Background: a linear stage's ball screw is held near its motor by one bearing, standing on top of an aluminium base. Design the piece that holds that bearing. Measure from the screw's axis and from plane A, the bearing's carriage-side face; "behind" means toward the motor.

- Carry a 608 bearing, 22 × 7 mm, slid in from the carriage side, with its inner ring free.
- Stand on the base's top, 30 mm below the axis and 40 mm wide. It offers M4 slot nuts at ±10, 14 behind; 3 mm reamed holes, 7 mm deep, at ±17, 4.5 behind; and an M4 screw from below on the centreline, 4.5 behind, standing 11.4 mm proud.
- Clear a 20 mm coupling that ends 17.5 behind, and payloads passing 16 above the axis.
- Nothing may project past plane A, where the carriage stops.
- Withstand 1,340 N at the axis, toward the motor, without shifting.
- 2,000 pieces a year; indoor use.

Thrust 30 mm above the base wants to tip the bracket toward the motor, so its foot points that way. It is 21 mm long and 8 mm high, and passes 12 mm under the coupling.

Tipping about the toe lifts the upright. The screw from below sits 16.5 mm from the toe and sees 1,340 × 30 / 16.5 = 2.4 kN if it works alone; its M4 thread is 13 mm deep. Two foot screws in counterbores clamp the foot. Two pressed 3 mm dowels take the sliding force at 95 MPa and square the bracket to the base.

The upright is 9 mm thick: a 7 mm bearing seat of 22.01 mm plus a 2 mm shoulder, bored 19 mm so that only the outer ring touches. Above the foot it bends at 1,340 × 22 / 540 mm³ = 55 MPa, easy for 6061-T6.

It is milled from bar, tumbled and anodised black. The top ends 15 mm above the axis, under the payload.

CAD program (build123d, mm):

```python
"""Bearing bracket, built about the screw's axis as Z, toward the carriage, with Y up and plane A at Z = 0.

AXIS_Z, BASE_H and SUPPORT_H are heights above the base's underside; BRACKET_Y and HEEL_Y run along the screw from the motor's mounting face.
"""

from build123d import *

AXIS_Z = 50
PLATE_T = 9
BRACKET_Y = 52  # the bracket's carriage side
EDGE = 0.3  # edge break
LEAD_IN = 0.5
M1_6, M2, M2_5, M3, M4 = 1.6, 2, 2.5, 3, 4
PITCH = {M1_6: 0.35, M2: 0.4, M2_5: 0.45, M3: 0.5, M4: 0.7}
CLEARANCE = {M1_6: 1.8, M2_5: 2.9, M3: 3.4, M4: 4.5}
COUNTERBORE = {M2_5: 5.2, M3: 6, M4: 8}
M4_SINK = 4.5  # counterbore depth
THREAD_MOUTH = 0.2  # countersink beyond a thread
RUN_OUT = 2  # pitches of drilled hole under a blind thread
DOWEL_D = 3
DOWEL_IN = 4.5
DOWEL_TIGHT = DOWEL_D - 0.02
DOWEL_DRILL = DOWEL_D - 0.2
REAMER_ROOM = 1
BASE_W = 40
BASE_H = 20
SLOT_SIDE = 10
PORT_SIDE = 17
BEARING_D = 22
BEARING_W = 7
SUPPORT_H = 65  # top of the bracket
BRACKET_R, FOOT_L, FOOT_H, FOOT_SCREW = 4, 21, 8, 14  # lengths from the carriage side
FOOT_HOLES = [(s * SLOT_SIDE, BASE_H + FOOT_H - AXIS_Z, -FOOT_SCREW) for s in (-1, 1)]  # over the top slots
HEEL_Y, HEEL_THREAD = BRACKET_Y - PLATE_T / 2, 13  # a screw from inside the base holds the upright down
HEEL_HOLE = (0, BASE_H - AXIS_Z, HEEL_Y - BRACKET_Y)
BRACKET_DOWELS = [(s * PORT_SIDE, *HEEL_HOLE[1:]) for s in (-1, 1)]  # they square the bracket and take its thrust
BEARING_SEAT_D, SHOULDER_D = BEARING_D + 0.01, 19  # H7 for a 608: the outer ring slides up to its shoulder
HANGING = (Align.CENTER, Align.CENTER, Align.MAX)


def facing(point, way):
    """A place for a hole or screw whose mouth or head looks along way."""
    return Plane(origin=point, z_dir=way).location


def tapped_hole(d, depth, blind=True):
    """A countersunk metric thread at each current location."""
    CounterSinkHole(d / 2, d / 2 + THREAD_MOUTH, depth, 90)
    if blind:
        Hole((d - PITCH[d]) / 2, depth + RUN_OUT * PITCH[d])


def seat_hole(d, depth, lead_in=LEAD_IN):
    """A bore with its lead-in at each current location."""
    Hole(d / 2, depth)
    Cone(d / 2, d / 2 + lead_in, lead_in, align=HANGING, mode=Mode.SUBTRACT)


def dowel_hole():
    """A blind reamed hole that grips a dowel, at each current location."""
    seat_hole(DOWEL_TIGHT, DOWEL_IN, EDGE)
    Hole(DOWEL_DRILL / 2, DOWEL_IN + REAMER_ROOM)


def plate_outline(width, bottom, top, top_r, bottom_r=0):
    """An upright plate between two heights of the stage, about the screw's axis."""
    with BuildSketch() as outline:
        with Locations((0, bottom - AXIS_Z)):
            Rectangle(width, top - bottom, align=(Align.CENTER, Align.MIN))
        fillet(outline.vertices().group_by(Axis.Y)[-1], top_r)
        if bottom_r:
            fillet(outline.vertices().group_by(Axis.Y)[0], bottom_r)
    return outline.sketch


with BuildPart() as bracket:
    extrude(plate_outline(BASE_W, BASE_H, SUPPORT_H, BRACKET_R), -PLATE_T)
    with BuildSketch():
        with Locations((0, BASE_H + FOOT_H / 2 - AXIS_Z)):
            Rectangle(BASE_W, FOOT_H)
    extrude(amount=-FOOT_L)
    chamfer(bracket.edges().group_by(Axis.Z)[-1], EDGE)
    seat_hole(BEARING_SEAT_D, BEARING_W)
    with Locations(facing((0, 0, -PLATE_T), (0, 0, -1))):
        seat_hole(SHOULDER_D, PLATE_T, EDGE)
    with Locations(*[facing(hole, (0, 1, 0)) for hole in FOOT_HOLES]):
        CounterBoreHole(CLEARANCE[M4] / 2, COUNTERBORE[M4] / 2, M4_SINK, FOOT_H)
    with Locations(facing(HEEL_HOLE, (0, -1, 0))):
        tapped_hole(M4, HEEL_THREAD)
    with Locations(*[facing(hole, (0, -1, 0)) for hole in BRACKET_DOWELS]):
        dowel_hole()

result = bracket.part
```
